- Turning shoulder of a robot arm; it carries the J1 and J2 drives. 400 a year, in polishing dust.
- Datum: J1 axis, z up from the base's foot, −x ahead.
- J1 reducer, from below: seat z = 113, flange Ø140, spigot Ø108, 12 M5 on Ø130 from 5°, Ø4 dowel at 260°. Its 80 mm square motor stands up to z = 258.
- J2 axis: x = −100, z = 285, along y. Reducer seat y = 34, facing +y: spigot Ø108, 12 M5 on Ø120 from 15°, Ø4 dowel at x = −40. The same motor stands out towards −y.
- Lip seal 180 × 195 × 7, from below at z = 106. The base's rim ends at z = 112.
- Buffers: M8 below, 105 mm ahead of J1; two M10, 77 mm from J2 at 228° and 287.5°.
- The upper arm swings beyond y = 47, from 105° back to 133° forward; only its stop lug and striker screw reach in, to y = 35.5.
- Cable bundles of 10 and 8 mm rise beside J1.
- Peak torques: J1 395, J2 433 N m.

Two drives at right angles, a motor well and a cable way make a hollow, irregular shape that has to be light. At 400 a year that is a sand casting in A356, laid on its side, with cores for the underside, the motor well and the barrel.

A Ø224 ring covers the seal and the J1 flange. From it a hollow column rises to a Ø131 barrel round the J2 drive. The J1 drive goes in from below, and its motor stands in a well that is open at the top. A 6.5 mm guard wall surrounds it and drops to about z = 143 where the arm swings over.

J2's peak asks 433 / (12 × 0.06) = 600 N of grip from each M5. Both reducer seats are milled, with spigot bores that centre the drives.

Two Ø20 holes in the deck pass the cables, a Ø8 hole drains the well, and two M8 threads take a lifting bracket.

CAD program (CadQuery, mm):

```python
"""Turret."""

import math
import cadquery as cq

SHOULDER = (-100, 285)  # J2 from the middle of the foot: x, z
PITCH = {2: 0.4, 2.5: 0.45, 3: 0.5, 4: 0.7, 5: 0.8, 6: 1, 8: 1.25, 10: 1.5, 12: 1.5}  # coarse, but for M12 x 1.5
LEAD_IN = 0.5
DRAFT = 1.5
SLOPE = math.tan(math.radians(DRAFT))
CENTRE = [(0, 0)]
DOWEL_L = {3: 8, 4: 8, 6: 14}  # ISO 2338, half in a link and half in its reducer
ZERO_PIN = 4
WAYS = {"+X": (1, 0, 0), "-X": (-1, 0, 0), "+Y": (0, 1, 0), "-Y": (0, -1, 0), "+Z": (0, 0, 1), "-Z": (0, 0, -1)}


def polar(r, angle, centre=(0, 0)):
    return centre[0] + r * math.cos(math.radians(angle)), centre[1] + r * math.sin(math.radians(angle))


def ring(pcd, count, start=0, centre=(0, 0)):
    return [polar(pcd / 2, start + 360 * k / count, centre) for k in range(count)]


def point(way, at, spot):
    u, v = spot
    return {"X": (at, u, v), "Y": (u, at, v), "Z": (u, v, at)}[way[1]]


def side(y):
    """The plane at y, sketched in x and z."""
    return cq.Plane.named("XZ", origin=(0, y, 0))


def dowel_holes(way, at, spots, d, centre=(0, 0)):
    return "ream", way, at, [(centre[0] + u, centre[1] + v) for u, v in spots], d, DOWEL_L[d] / 2 + 0.5


def plugs(way, at, spots, depth, r, end_r=None):
    """Cylinders, or cones if end_r is given, that go in from a face."""
    inward = cq.Vector(*WAYS[way]) * -1
    solids = []
    for spot in spots:
        start = cq.Vector(*point(way, at, spot))
        if end_r is None:
            solids.append(cq.Solid.makeCylinder(r, depth, start, inward))
        else:
            solids.append(cq.Solid.makeCone(r, end_r, depth, start, inward))
    return cq.Compound.makeCompound(solids)


def cut_holes(body, *patterns):
    for kind, way, at, spots, d, depth in patterns:
        body = body.cut(plugs(way, at, spots, depth, d / 2))
        if kind == "tap":
            body = body.cut(plugs(way, at, spots, depth + 3 * PITCH[d], (d - PITCH[d]) / 2))
        if kind == "seat":
            body = body.cut(plugs(way, at, spots, 2 * LEAD_IN, d / 2 + LEAD_IN, d / 2 - LEAD_IN))
    return body


def cut_drill_points(body, holes):
    kind, way, at, spots, d, depth = holes
    bottom = at - depth * sum(WAYS[way])
    return body.cut(plugs(way, bottom, spots, 0.3 * d, d / 2, 0))


def place(wire, plane):
    """A wire drawn in x and y, laid on a plane and ready to extrude."""
    workplane = cq.Workplane(plane)
    return workplane.newObject([wire.moved(cq.Location(workplane.plane))]).toPending()


def outline(corners, plane="XY"):
    """A polygon whose corners (u, v, radius) are rounded."""
    face = cq.Face.makeFromWires(cq.Wire.makePolygon([cq.Vector(*c[:2]) for c in corners], close=True))
    for u, v, radius in (c for c in corners if len(c) == 3):
        corner = min(face.Vertices(), key=lambda p: math.dist(p.toTuple()[:2], (u, v)))
        face = face.fillet2D(radius, [corner])
    return place(face.outerWire(), plane)


def panel(us, vs, radius, plane="XY", inset=0):
    """A rounded rectangle between two pairs of coordinates."""
    u0, u1, v0, v1 = us[0] + inset, us[1] - inset, vs[0] + inset, vs[1] - inset
    r = max(radius - inset, 1)
    return outline([(u0, v0, r), (u1, v0, r), (u1, v1, r), (u0, v1, r)], plane)


def loft(sections, ruled=False):
    return cq.Workplane(obj=cq.Solid.makeLoft([section.val() for section in sections], ruled))


def turned(profile, plane="XZ"):
    """A profile revolved about the upright axis of its plane."""
    return outline(profile, plane).revolve(360, (0, 0, 0), (0, 1, 0))


def boss(way, at, spot, d, height):
    """A drafted boss whose top, d across, lies at `at`."""
    return plugs(way, at, [spot], height, d / 2, d / 2 + SLOPE * height)


def block(xs, ys, zs):
    return cq.Workplane().box(xs[1] - xs[0], ys[1] - ys[0], zs[1] - zs[0], centered=False).translate((xs[0], ys[0], zs[0]))


UNIT_32 = {"spigot": 108, "back": 10, "dowel": 4, "dowel_spot": (60, 0)}
UNIT_J1 = {**UNIT_32, "spots": ring(130, 12, 25), "dowel_spot": polar(65, 10)}
ADAPTER_T = 14
BASE_H = 112
J1_SEAL = (180, 195, 7)
J1_SEAT = 113  # the reducer's flange under the turret
J1_STOP_R = 105
RING_R, RING_Z, DECK_Z = 112, 106, 132
UNDER_Z = BASE_H + 4  # too low for the harness to climb over the base's rim
RING_PROFILE = [(0, RING_Z), (RING_R, RING_Z), (RING_R, 127, 3), (RING_R - 14, 133), (0, 142)]
UNDER_ROOM = [(0, RING_Z), (95, RING_Z), (94.5, UNDER_Z, 1.5), (73, UNDER_Z, 1), (72, J1_SEAT), (0, J1_SEAT)]
BARREL_R, BARREL_Y, J2_SEAT = 65.5, -23, 34
COLUMN_FRONT = [(-137, 226), (-123, 205), (-114, 184), (-111, 160), (-111, 120)]
COLUMN_BACK = -45
TUB_Y, TUB_R, TUB_WALL = 92, 109, 6.5
TUB_RIM = [(-68, 226), (-50, 190, 50), (-17, 168), (-16, 156, 4), (14, 156, 4), (16, 174, 4), (120, 174)]  # the guard wall's top edge: x, z
TUB_COVE = [(128, 7.5), (133, 2.8), (141, -0.2)]  # the wall blends into the ledge: z, and how far it stands out
RIM_SPOTS = [polar(TUB_R - TUB_WALL / 2, angle) for angle in (10, -23, -56)]  # tapped for the user's cable brackets
TUB_RIB = [(91, DECK_Z), (TUB_R, DECK_Z), (TUB_R, DECK_Z + 20)], -18, 5  # between deck and wall: corners in x and z, y, thickness
TUB_LOW = 143  # the wall under the upper arm
EAR = (-48, -12), (130, 182), 6  # carries the shoulder's cable clip
EAR_SPOT = (-32, 168)
DECK_HOLE_D, DECK_HOLE_SPOTS = 20, [polar(79, 16), polar(79, -4)]  # for the arm's bundle and the J1 and J2 leads; the plugs for the encoder board in the base pass too
DECK_CLIP_SPOT, TURRET_EARTH_SPOT, EARTH_SEAT_Z = (0, -76.5), (73, -42), DECK_Z - 1.5
J2_STOP_ANGLES, J2_STOP_R, J2_STOP_Y, J2_LUG_D = (228, 287.5), 77, 9, 22  # the first meets the arm's lug; the second, inside the column, its striker screw
J2_STOPS = [polar(J2_STOP_R, angle, SHOULDER) for angle in J2_STOP_ANGLES]
APRON = [(-70, 120), (-70, 125), (BARREL_Y, 131, 26), (BARREL_Y, 180), (J2_SEAT, 180), (J2_SEAT, 131, 26), (75, 125), (75, 120)]  # the column's flare onto the ring: y, z
LEDGE_PADS = [((-24, -4), -113), ((36, 56), -107)]  # span in x, and face; tapped for the lifting bracket
ZERO_SPOT, ZERO_SEAT_Z = (SHOULDER[0], 26), SHOULDER[1] + BARREL_R - 1.5  # a flat on top of the barrel
TURRET_HOLES = {  # kind, way, at, spots, d, depth
    "J1 seat": ("seat", "-Z", J1_SEAT, CENTRE, UNIT_32["spigot"], UNIT_32["back"] + ADAPTER_T + 1),
    "J1": ("tap", "-Z", J1_SEAT, [(-v, -u) for u, v in UNIT_J1["spots"]], 5, 11),
    "J1 dowel": dowel_holes("-Z", J1_SEAT, [(-UNIT_J1["dowel_spot"][1], -UNIT_J1["dowel_spot"][0])], UNIT_J1["dowel"]),
    "seal": ("seat", "-Z", RING_Z, CENTRE, J1_SEAL[1], J1_SEAL[2]),
    "J1 zero": ("ream", "-Z", RING_Z, [(0, -J1_STOP_R)], ZERO_PIN, 6),
    "J1 stop": ("tap", "-Z", RING_Z, [(-J1_STOP_R, 0)], 8, 22),
    "deck clip": ("tap through", "-Z", UNDER_Z, [DECK_CLIP_SPOT], 4, DECK_Z - UNDER_Z),
    "bushes": ("drill", "-Z", J1_SEAT, DECK_HOLE_SPOTS, DECK_HOLE_D, DECK_Z - J1_SEAT),
    "earth seat": ("flat", "+Z", DECK_Z, [TURRET_EARTH_SPOT], 16, DECK_Z - EARTH_SEAT_Z),
    "rim": ("tap", "+Z", TUB_RIM[-1][1], RIM_SPOTS, 3, 8),
    "earth": ("tap", "+Z", EARTH_SEAT_Z, [TURRET_EARTH_SPOT], 4, 8.5),
    "J2 seat": ("seat", "+Y", J2_SEAT, [SHOULDER], UNIT_32["spigot"], 24),
    "J2": ("tap", "+Y", J2_SEAT, ring(120, 12, 15, SHOULDER), 5, 11),
    "J2 dowel": dowel_holes("+Y", J2_SEAT, [UNIT_32["dowel_spot"]], UNIT_32["dowel"], SHOULDER),
    "J2 stops": ("tap through", "+Y", J2_SEAT, J2_STOPS, 10, J2_SEAT - J2_STOP_Y),
    "drain": ("flat", "+Y", TUB_Y + 10, [(10, DECK_Z + 3.5)], 8, 22),
    "J2 zero": ("ream", "+Z", ZERO_SEAT_Z, [ZERO_SPOT], ZERO_PIN, 6),
    **{f"lifting {k + 1}": ("tap", "-Y", y, [(sum(xs) / 2, 124.5)], 8, 13) for k, (xs, y) in enumerate(LEDGE_PADS)},
    "ear": ("tap through", "+Y", TUB_Y, [EAR_SPOT], 4, TUB_WALL),
}


def column_section(y):
    """Column and barrel seen from the side, crowned about the parting at y = 0."""
    r, fall = BARREL_R - SLOPE * abs(y), RING_R - math.sqrt(RING_R ** 2 - y ** 2)
    front = [(x + SLOPE * abs(y) + fall * min(k / 3, 1), z) for k, (x, z) in enumerate(COLUMN_FRONT)]
    chin, nape = polar(r, 212, SHOULDER), polar(r, -33, SHOULDER)
    return (
        cq.Workplane(side(y))
        .moveTo(*nape)
        .threePointArc(polar(r, 90, SHOULDER), chin)
        .spline(front, tangents=[polar(1, 302), (0, -1)], includeCurrent=True)
        .lineTo(COLUMN_BACK, front[-1][1])
        .close()
    )


def tub_plan(z, inset=0):
    y = TUB_Y - inset
    walls = outline([(-104 + 1.6 * inset, -18), (-12 + 0.35 * inset, -y, 50), (120, -y), (120, y), (-52 + 0.45 * inset, y, 8), (-104 + 1.6 * inset, 26)])
    disc = cq.Face.makeFromWires(cq.Wire.makeCircle(TUB_R - inset, cq.Vector(0, 0, 0), cq.Vector(0, 0, 1)))
    plan = cq.Face.makeFromWires(walls.val()).intersect(disc).clean()
    return place(plan.Faces()[0].outerWire(), cq.Plane.named("XY", origin=(0, 0, z)))


def turret_column():
    return loft([column_section(y) for y in (BARREL_Y, 0, J2_SEAT)], ruled=True)


def stop_lug():
    """Webbed into the barrel above it and the column below."""
    apex = polar(J2_STOP_R + 0.7 * J2_LUG_D, J2_STOP_ANGLES[0], SHOULDER)
    roots = [polar(BARREL_R - 2, J2_STOP_ANGLES[0] + turn, SHOULDER) for turn in (-33, 33)]
    return outline([roots[0], (*apex, J2_LUG_D / 2), roots[1]], side(J2_STOP_Y)).extrude(J2_STOP_Y - J2_SEAT, taper=DRAFT)


def turret_body():
    above_rim = loft(
        [
            outline([(x + s * (x < 15) - s * (x >= 14), z - s, *r) for x, z, *r in TUB_RIM] + [(120, 240), (TUB_RIM[0][0], 240)], side(y))
            for y, s in ((-TUB_Y - 1, 1.8), (0, 0), (TUB_Y + 1, 1.8))
        ],
        ruled=True,
    )
    under_arm = outline(
        [(J2_SEAT - 1, TUB_LOW + 12), (J2_SEAT + 12, TUB_LOW + 1, 6), (120, TUB_LOW - 1), (120, 240), (J2_SEAT - 1, 240)], "YZ"
    ).extrude(120, both=True)
    cove = loft([tub_plan(z, -out) for z, out in TUB_COVE]).intersect(cq.Workplane().circle(TUB_R - 1).extrude(200))
    apron = (
        outline(APRON, cq.Plane.named("YZ", origin=(-75, 0, 0)))
        .extrude(-45)
        .intersect(cq.Workplane().circle(RING_R).extrude(200))
    )
    body = (
        tub_plan(120)
        .extrude(TUB_RIM[0][1] - 120)
        .cut(above_rim)
        .cut(under_arm)
        .union(loft([panel(*EAR, side(TUB_Y - TUB_WALL - 2), -0.3), panel(*EAR, side(TUB_Y))]))
        .union(turned(RING_PROFILE))
        .union(cove)
        .union(turret_column())
        .union(apron)
        .union(stop_lug())
    )
    for xs, y in LEDGE_PADS:
        body = body.union(loft([panel(xs, (117, 134), 3, side(y)), panel(xs, (117, 134), 3, side(-TUB_Y + 3), -0.6)]))
    return body.union(boss("+Y", 58, (-88, 150), 24, 30))  # boss beside the column


def tub_room(top=250):
    """The well of the J1 motor and the hollow of the column."""
    corners, rib_y, thickness = TUB_RIB
    return (
        tub_plan(DECK_Z, TUB_WALL)
        .extrude(top - DECK_Z)
        .faces("<Z")
        .edges()
        .fillet(3)
        .cut(block((-130, -70), (J2_SEAT - 7, 100), (120, top)))
        .cut(turret_column())
        .cut(outline(corners, side(rib_y)).extrude(thickness / 2, both=True))
        .union(block((-102, -30), (BARREL_Y + 7, J2_SEAT - 7), (DECK_Z, 216)).edges().fillet(5))
        .cut(boss("-Y", J2_STOP_Y, J2_STOPS[1], J2_LUG_D, J2_SEAT - J2_STOP_Y - 1))
    )


BARREL_ROOM = [(0, BARREL_Y), (59, BARREL_Y), (57, J2_SEAT - 23, 3), (52, J2_SEAT - 19), (52, J2_SEAT), (0, J2_SEAT)]

part = turret_body()
for room in (tub_room(), turned(UNDER_ROOM), turned(BARREL_ROOM, cq.Plane.named("XY", origin=(SHOULDER[0], 0, SHOULDER[1])))):
    part = part.cut(room)
part = part.cut(block((ZERO_SPOT[0] - 20, ZERO_SPOT[0] + 20), (2 * ZERO_SPOT[1] - J2_SEAT, J2_SEAT), (ZERO_SEAT_Z, ZERO_SEAT_Z + 2)))
part = cut_holes(part, *TURRET_HOLES.values())
part = cut_drill_points(part, TURRET_HOLES["J2 zero"])

result = part
```
